Two of these, side by side behind a circuit board, press a processor on the board's front against its cooler.

- The silicon, 43 x 32 mm, needs 0.15 to 0.35 MPa. Soft pads elsewhere take up to 54 N of the total force.
- Package height varies by ±0.2 mm, and the pressure must stay in that range throughout.
- Each unit is pulled down by two screws 64 mm apart. Their shoulders are 2.8 mm in diameter and their heads 5.5 mm. Screw rows lie 39 mm apart.
- With the screws home, the heads' undersides stand 1.17 mm off the board. A 0.25 mm insulator, 39 x 13 mm, lies between board and spring.
- Capacitors fill a strip 25 mm wide between the two units.
- 400,000 a year.

The pair must give 260 to 482 N in about 0.9 mm of height, which leaves a flat leaf. It is blanked from hard 301 spring strip, 74 x 12 x 0.8 mm, and leaves 27 mm free between the pair.

Eight bends of about 4.5°, 7 mm apart, bow it when free. Pulled almost flat, each leaf gives about 140 N, so the silicon gets (280 − 54) / 1,376 = 0.16 MPa. The ends travel some 6 mm to get there, so 0.2 mm of package height changes the force little: an estimated 265 to 340 N for the pair, to be tested, which keeps the silicon in its range.

The leaf bears about 17.5 mm from its middle and is loaded at the heads' outer rims, 34.75 mm out. Stress is 70 x 17.25 / 1.28 = 940 MPa, hence the hard strip.

The screw holes are slots, 3.2 mm wide and 4.4 mm long, because the ends move outward as the bow flattens.

CAD program (OpenSCAD, mm):

```openscad
// Spring plate. Drawn as fitted. Each of its eight bends is formed 4.5 degrees further; pulled flat, the two leaves press the chip on with about 280 N.
// The slots let its ends move out as it flattens.

$fn = 96;

POST_X = 32;
SPRING = [74, 12, 0.8];
SPRING_SLOT = 1.2;
SPRING_HOLE = 3.2;
SPRING_BENDS = [3.5, 10.5, 17.5, 24.5];
SPRING_ANGLE = 0.08;

function reversed(points) = [for (i = [len(points) - 1 : -1 : 0]) points[i]];
function sum(values) = values * [for (v = values) 1];

half = [
    for (x = [each SPRING_BENDS, SPRING[0] / 2 + 1])
        [x, sum([for (bend = SPRING_BENDS) max(x - bend, 0)]) * tan(SPRING_ANGLE)]
];
underside = concat([for (p = reversed(half)) [-p[0], p[1]]], half);

module outline() {
    difference() {
        offset(r = 4) offset(delta = -4)
            square([SPRING[0], SPRING[1]], center = true);
        for (side = [-1, 1])
            hull()
                for (x = [POST_X, POST_X + SPRING_SLOT])
                    translate([side * x, 0])
                        circle(d = SPRING_HOLE);
    }
}

module plate() {
    intersection() {
        rotate([90, 0, 0])
            linear_extrude(height = 2 * SPRING[1], center = true)
                polygon(concat(underside, [for (p = reversed(underside)) [p[0], p[1] + SPRING[2]]]));
        linear_extrude(height = 4 * SPRING[2], center = true)
            outline();
    }
}

plate();
```
